- Sits on a shaft, sets two ball bearings apart and carries the larger one.
- Datum: shaft axis z.
- Shaft: 20.03 mm in diameter. It carries magnetic flux, which must not stray into the larger bearing.
- Larger bearing: bore 30 mm, z 4 to 23, inner ring 38 mm outside. A separate ring clamps its face at z 4 and must press on the bearing alone.
- Smaller bearing: inner ring face at z 29, 28.8 mm outside.
- A steel lip that stands still comes in to radius 17.2 mm from z 28 upward.
- The stack is clamped axially; the larger bearing carries a fan with 300 N of thrust. Up to 150 °C.
- 50,000 a year.

The flux decides the material. An ordinary steel sleeve would lead it straight into the bearing, so this is 303 stainless, turned from tube with the bearing seat ground.

One piece does both jobs: a sleeve under the larger bearing and a collar between the two. The 20 mm bore presses onto the shaft with 0.03 mm on diameter. The bearing should get a light press of 0.01 mm, and the seat swells by about 0.02 mm when the sleeve is pressed onto the shaft. So it is ground to 29.99 mm, which comes to 30.01 mm on the shaft. Ground to 30.01 mm, it would grip the bearing by 0.03 mm and take up running clearance. The sleeve's wall is 5 mm.

The sleeve starts at z 4.5, half a millimetre inside the bearing's face, so the clamping ring meets the bearing first.

The collar is 36 mm across where it meets the larger bearing and tapers to 28 mm at the smaller one, where it touches only the inner ring. Left at 36 mm, it would run into the still lip at radius 17.2 mm. With the taper the nearest faces are about 1.5 mm apart. Both ends have lead-ins for pressing.

The part in FreeCAD (millimetres):

```python
"""Coil spacer."""

import FreeCAD as App
import Part
from FreeCAD import Vector

neck_r = 14
main_bearing, main_z = (30, 55, 19, 38), 4  # double-row 3006: bore, outside, width, inner ring
coil_z = 29
main_top = main_z + main_bearing[2]
seat_grip = 0.005
stem_r, spacer_r = 10, 18  # a nonmagnetic sleeve on the stem keeps the flux out of the main bearing
seat_swell = 0.01  # a side, when the sleeve is pressed onto the shaft
sleeve_r = main_bearing[0] / 2 + seat_grip - seat_swell  # as ground, before pressing
step_back = 0.5  # steps and sleeve stand back, so that the shaft's staked end clamps the whole stack


def turned(corners):
    """Revolves a section of (r, z) corners about z."""
    points = [Vector(r, 0, z) for r, z in corners]
    section = Part.Face(Part.makePolygon(points + points[:1]))
    return section.revolve(Vector(0, 0, 0), Vector(0, 0, 1), 360)


sleeve_z = main_z + step_back
sleeve_collar = [(neck_r, coil_z), (spacer_r, main_top + 2), (spacer_r, main_top)]
sleeve_lead = [(stem_r + 0.3, coil_z), (stem_r, coil_z - 1)]

spacer = turned([*sleeve_collar, (sleeve_r, main_top), (sleeve_r, sleeve_z + 1), (sleeve_r - 0.3, sleeve_z), (stem_r, sleeve_z), *sleeve_lead[::-1]])

result = spacer
Part.show(result)
```
